A 63 A circuit breaker needs the arm that carries current to its fixed silver contact and swings away to break it. Measured from the 2 mm pin it turns on, with the contacts open: the fixed contact's face, 4 mm square, is 11.8 mm to the right and 31 mm below, and the gap must be at least 5 mm. A coil spring (5 mm outside, 0.7 mm wire) lies level, 9.3 mm below the pin, and its end pushes the arm from x = 2 to the right, against a stop at x = 5.3 just beside it. Pin, spring and stop ride on a carrier, which closes the contacts by turning about a pivot 5 mm to the right of the pin and 1.7 mm above it. The force at the closed contact is 7 N. A flattened copper braid, 3.8 mm wide and 4 mm long, is welded to the arm's side about 20 mm below the pin, where a striker also hits its right edge. The arc must leave toward the left. Yearly need: 2 million.

Copper carries the current, and 5 µm of silver keeps the contact resistance low. A flat blade 1.5 mm thick, swinging in its own plane, needs one stamping stroke and no bends.

Below the braid the blade is at least 4.2 mm wide: about 6.3 mm² and 10 A/mm². That width also gives the braid's 3.8 mm end a full seat. Above it no current flows, so the blade narrows to 3.3 mm. Just under the spring the contact force bends it with 7 x 20.6 = 144 N mm, or 53 MPa, which copper stands.

A nose 2.4 mm high enters the spring and keeps it in place. The right edge beside it is straight and rests on the stop. The contact end is round, with a 2.5 mm radius, so it bears on the fixed face at any tilt of the arm. It slides about 0.6 mm down that face in closing, which wipes it, and stands 5.5 mm off when open. A short horn at its lower left gives the arc a way off the contact.

The model, in CadQuery:

```python
"""Moving contact, as it stands when open. The origin is the carrier's pivot, 5 to the right of the arm's pin and 1.7 above it; x points right and z up."""

from math import cos, radians, sin
import cadquery as cq

PIN = 2
BLADE_T = 1.5
BLADE_PIVOT = (-5, -1.7)
CONTACT_SEAT = (-10, -11)


def polar(r, angle, start=(0, 0)):
    return start[0] + r * cos(radians(angle)), start[1] + r * sin(radians(angle))


def side_plane():
    return cq.Workplane("XZ").workplane(offset=-BLADE_T / 2)


def outline(*points):
    """A plate through points; a third number rounds that corner."""
    face = cq.Sketch().polygon([p[:2] for p in points + points[:1]])
    for p in points:
        if len(p) == 3:
            corner = cq.selectors.NearestToPointSelector((p[0], p[1], 0))
            face = face.reset().vertices(corner).fillet(p[2])
    return side_plane().placeSketch(face.reset()).extrude(BLADE_T)


def disc(at, d):
    return side_plane().moveTo(*at).circle(d / 2).extrude(BLADE_T)


z = CONTACT_SEAT[1]
blade = (
    outline(polar(2.6, 10, BLADE_PIVOT), polar(2.6, 220, BLADE_PIVOT), (-3, -7.7), (-3, z + 1.2), (-4.7, z + 1.2, 0.6), (-4.7, z - 1.2, 0.6), (-3, z - 1.2), (-3, -14, 5),
            (-3.9, -22, 5), (-4.3, -33, 2), (-5.2, -35.5, 0.8), (-3.8, -37, 0.8), (-0.3, -34.5), (0.3, -28, 5), (0.6, -22, 5), (0.3, -14, 5), (0.3, -6.5, 3))
    .union(disc(BLADE_PIVOT, 5.6))
    .union(disc((-1.2, -33), 5))
    .cut(disc(BLADE_PIVOT, PIN + 0.1))
)

result = blade
```
